- Hangs under a hexacopter's body and carries batteries, load, antennas and legs. Open to showers.
- Datum: body centre, y to the rear, mm.
- M3 standoffs above: (±124, ±72), (±20, ±85), (±134.4, ±23.7), (±134.4, ±53.7), (±167.4, ±30.7). The last twelve also take the legs.
- Load bars below, M3: x ±64 and ±102, y -113 and -28.
- Battery rails below, M3: x 0 and ±96, y -8, 55 and 118.
- Each battery slides in from the rear. Its sprung 4 mm latch pin has a 1.2 nose radius, stands 2.6 above the plate's underside and ends at (±48, 176). It holds 29 N.
- Passing through: battery plugs 11 x 22 at (±118, 47), with screws 31 apart in y to be reached from below; heat sinks 50 x 32 at (±88, -52).
- Threaded sockets: 6.35 at (±171, ±11), M12 at (-92, -88).
- Full thrust: 58 N from the batteries, 45 N from the load.
- 30 needed yearly.

The latch decides the thickness. A pin that stands 2.6 mm into the plate should not show on top, so I use 3 mm phenolic laminate. Below the pin's rounded nose, 1.4 mm of full diameter bears on the hole: 29 / (4 x 1.4) = 5 MPa.

The pin has to get under the plate without anyone pulling it. I let a tongue run back to y = 188 and bevel its underside at 30°, which leaves 0.3 mm at the edge. The mouth is then 2.7 mm high, just above the pin's tip, and the ramp presses the pin down as the battery slides in. The latch holes are 4.6 mm, which gives the pin some play.

Everything else is a routed outline with holes. The plug windows are 18 x 28 mm, with a 6.5 mm slot lengthwise through each that lets screws and key through. The sinks pass with 1 mm all round. Two 44 x 56 mm windows above the batteries save weight.

The model, in build123d:

```python
"""Carrier plate."""

import math
from build123d import *

def sin(angle):
    return math.sin(math.radians(angle))


def cos(angle):
    return math.cos(math.radians(angle))


def four(x, y):
    return [(x, y), (-x, y), (-x, -y), (x, -y)]


M3_CLEAR = 3.2
Z_ARM = 385
PLATE, CARRIER_T, ROOM, SPACER_L = 2, 3, 46, 14
Z_FLOOR = Z_ARM - ROOM / 2
Z_BELLY = Z_FLOOR - PLATE
Z_CARRIER = Z_BELLY - SPACER_L
Z_UNDER = Z_CARRIER - CARRIER_T
HALF_X = 177
HALF_Y = 133
PLATE_CORNER = 3
CARRIER_SCREWS = [*four(124, 72), *four(20, 85)]
CARRIER_SIDE, CARRIER_FRONT = 52, 100
TONGUE_X = 68  # the carrier's tongue has the latch holes
RAMP_ANGLE, RAMP_LAND = 30, 0.3  # presses the latch pins down as a pack slides home
FOOT_X, FOOT_Y, FOOT_R, SPLAY, RAKE = 246, 225, 13, 16, 29
LEG_RUN = (Z_UNDER - FOOT_R) / (cos(SPLAY) * cos(RAKE))
HIP = (FOOT_X - LEG_RUN * cos(RAKE) * sin(SPLAY), FOOT_Y - LEG_RUN * sin(RAKE))
BRACKET_SCREWS = [(-17, -11), (-17, 19), (16, -4)]
ANTENNA_X = 171
ANTENNA_Y = 11
SMA_HOLE = 6.5
ANTENNAS = [(x, y) for y in (-ANTENNA_Y, ANTENNA_Y) for x in (ANTENNA_X, -ANTENNA_X)]
AVIONIC_AT = (88, -52)
AVIONIC_PLACES = [(side * AVIONIC_AT[0], AVIONIC_AT[1]) for side in (1, -1)]
SINK_WINDOW = (52, 34, 2)
XT90_AT = (118, 47)
XT90_PITCH = 31
XT90_WINDOW = (18, 28, 4)
HEAD_ROOM = 6.5  # lets an M3 screw and its key through
XT90_PLACES = [(side * XT90_AT[0], XT90_AT[1]) for side in (1, -1)]
PAYLOAD_AT = (-92, -88)
PAYLOAD_THREAD = 12
BAY_Y = -18
PACK_Y = 87
RAIL_PITCH = 96
RAIL_W = 16
RAIL_L = 146
RAIL_BOLTS = (10, 73, 136)
RAIL_XS, PACK_XS = (RAIL_PITCH, 0, -RAIL_PITCH), (RAIL_PITCH / 2, -RAIL_PITCH / 2)
RAIL_SCREWS = [(x, BAY_Y + y) for x in RAIL_XS for y in RAIL_BOLTS]
SLIDE_END = 206
SLIDE_WINDOW = (44, 56, 8)
TONGUE_Y = BAY_Y + SLIDE_END
LATCH_Y = 194
LATCH_HOLE = 4.6
BAR_YS = (-113, -28)
BAR_SCREW_XS = (-102, -64, 64, 102)
BAR_SCREWS = [(x, y) for y in BAR_YS for x in BAR_SCREW_XS]
CUT = Mode.SUBTRACT


def bracket_screw_places():
    return [place for corner in zip(*[four(HIP[0] + x, HIP[1] + y) for x, y in BRACKET_SCREWS]) for place in corner]


def standoff_places():
    return CARRIER_SCREWS + bracket_screw_places()


half = [(CARRIER_FRONT, -HALF_Y), (HALF_X, -CARRIER_SIDE), (HALF_X, CARRIER_SIDE), (CARRIER_FRONT + RAIL_W / 2, BAY_Y + RAIL_L), (TONGUE_X, TONGUE_Y)]
with BuildPart() as plate:
    with BuildSketch() as outline:
        Polygon(*half, *[(-x, y) for x, y in half[::-1]], align=None)
        fillet(outline.vertices(), 2 * PLATE_CORNER)
        with Locations(XT90_PLACES):
            RectangleRounded(*XT90_WINDOW, mode=CUT)
            SlotCenterToCenter(XT90_PITCH, HEAD_ROOM, rotation=90, mode=CUT)
        with Locations([(x, BAY_Y + PACK_Y) for x in PACK_XS]):
            RectangleRounded(*SLIDE_WINDOW, mode=CUT)
        with Locations(AVIONIC_PLACES):
            RectangleRounded(*SINK_WINDOW, mode=CUT)
    extrude(amount=CARRIER_T)
    with BuildSketch(Plane.YZ):
        rise = CARRIER_T - RAMP_LAND
        Polygon((TONGUE_Y - rise * cos(RAMP_ANGLE) / sin(RAMP_ANGLE), 0), (TONGUE_Y, 0), (TONGUE_Y, rise), align=None)
    extrude(amount=HALF_X, both=True, mode=CUT)
    with Locations(standoff_places() + BAR_SCREWS + RAIL_SCREWS):
        Hole(M3_CLEAR / 2)
    with Locations(ANTENNAS):
        Hole(SMA_HOLE / 2)
    with Locations([(x, BAY_Y + LATCH_Y) for x in PACK_XS]):
        Hole(LATCH_HOLE / 2)
    with Locations(PAYLOAD_AT):
        Hole(PAYLOAD_THREAD / 2 + 0.1)

result = plate.part
```
